At the top of a crane's mast a toothed belt, HTD with 8 mm pitch and 30 mm wide, turns back over this wheel, 24 of which are made a year. Its two strands must run parallel with their pitch lines 71.3 mm apart and load the wheel with 2400 N, 6800 at peak, at up to 150 rpm. It turns on a fixed 20 mm axle between a collar and a sleeve that keep the bearings' inner rings in place, with 0.2 mm of end play, 19 mm to either side of the belt's mid-plane; flange rings 2 mm thick with a 60 mm bore go on both ends, and the air around must stay clean.

Parallel strands fix the size: 71.3 x pi / 8 = 28 teeth. The belt's toothed side runs on the wheel, so it is toothed rather than smooth.

Two 6004 bearings, 20 x 42 x 12, fit the axle. Each takes half the load, 1200 N and 3400 at peak, against a static rating of 5 kN. Their outer faces are flush with the ends, so the wheel is 38 wide. The seats are 12 deep with 0.02 mm interference, since the load always points one way and the outer rings turn. Between them the bore narrows to 37, which leaves a 2.5 mm shoulder for each ring.

Under the tooth gaps 10 mm of metal remains round the seats, enough for 6061. The wheel is turned and bored, with 60 mm spigots for the pressed flange rings; the teeth, 34 long, are milled from both faces. Hard anodising keeps wear dust down.

The part in CadQuery (millimetres):

```python
"""Lift idler."""

import math
import cadquery as cq

LIGHT_PRESS = 0.02  # interference of bought pins and rings
PRESS = 0.03  # a third of the flange rings' interference on their spigots

HTD_8_PITCH, HTD_8_LAND = 8, 0.69  # HTD: the land lies inside the pitch line


def pitch_radius(pitch, teeth):
    return pitch * teeth / math.tau


def tooth_gap(pitch, land, teeth):
    """An HTD pulley's outside radius, how far the centre of a gap's round floor lies under it, and that floor's radius."""
    return pitch_radius(pitch, teeth) - land, 0.11 * pitch, 0.33 * pitch


def toothed(pitch, land, teeth, width):
    radius, sunk, r = tooth_gap(pitch, land, teeth)
    gaps = (
        cq.Workplane("XY")
        .polarArray(radius, 0, 360, teeth)
        .slot2D(2 * sunk + 2 * r, 2 * r)
        .extrude(width / 2 + 1, both=True)
    )
    return cq.Workplane("XY").circle(radius).extrude(width / 2, both=True).cut(gaps)


RIM_T = 2
LIFT_SPIGOT = 60
LIFT_TEETH = 28
DRUM_W = 38
IDLER_BEARINGS = (-DRUM_W / 2, DRUM_W / 2 - 12)


def lift_pulley():
    spigot = cq.Workplane("XY").circle((LIFT_SPIGOT + 3 * PRESS) / 2).extrude(DRUM_W / 2, both=True)
    return toothed(HTD_8_PITCH, HTD_8_LAND, LIFT_TEETH, DRUM_W - 2 * RIM_T).union(spigot)


pulley = lift_pulley().cut(cq.Workplane("XY").circle(37 / 2).extrude(DRUM_W / 2, both=True))
for z in IDLER_BEARINGS:
    pulley = pulley.cut(cq.Workplane("XY", origin=(0, 0, z)).circle((42 - LIGHT_PRESS) / 2).extrude(12))

result = pulley
```
